The end axle of a remotely driven vehicle rocks 15° each way on a hollow pin with a 49.92 mm journal. A slotted locknut, M50 × 1.5, 70 mm across and 11 mm high, turns with the pin and sets its end play against the flange of a fixed bronze bush, whose face bears between 51.5 and 63.4 mm diameter. Design the piece that keeps the nut off the bronze. The pin stands 16 mm out of the bush, and its thread ends 1 mm short of the bush's face. When both wheels drag at peak torque, the axle pulls with 1,075 N. Grease reaches the joint, which lies inside the hull. We need 80 a year.

The nut's face would scrape the bronze as the axle rocks, so a plain steel ring goes between them. It is cut flat on the laser from 2 mm stainless 304 sheet, which needs no further forming.

The bore is 50.3 mm and slides over the thread with 0.19 mm all round. The outside is 68 mm: it covers the bush's whole face and stays within the nut's 70 mm. The pull spreads over about 1,070 mm² of bronze, which is 1 MPa.

The 2 mm thickness holds the nut clear of the thread's end, 1 mm from the bush, so the nut sits on full thread. Washer and nut together take 13 of the 16 mm of pin.

The model, in build123d:

```python
"""Thrust washer."""

from build123d import *

PIVOT_D = 50
PIVOT_WASHER_T = 2


def discs(d, *centres):
    with BuildSketch() as sketch:
        with Locations(*(centres or [(0, 0)])):
            Circle(d / 2)
    return sketch.sketch


def pad(sketch, axis, start, end, mode=Mode.ADD, place=Location()):
    """Extrudes a sketch along X (drawn in y, z), Y (in x, z) or Z (in x, y)."""
    low, high = sorted((start, end))
    plane = Plane(place * {"X": Plane.YZ.offset(low), "Y": Plane.XZ.offset(-high), "Z": Plane.XY.offset(low)}[axis].location)
    extrude(sketch.moved(plane.location), high - low, dir=plane.z_dir, mode=mode)


def pocket(sketch, axis, start, end, place=Location()):
    pad(sketch, axis, start, end, Mode.SUBTRACT, place)


with BuildPart() as p:
    pad(discs(68), "Z", 0, PIVOT_WASHER_T)
    pocket(discs(PIVOT_D + 0.3), "Z", 0, PIVOT_WASHER_T)

result = p.part
```
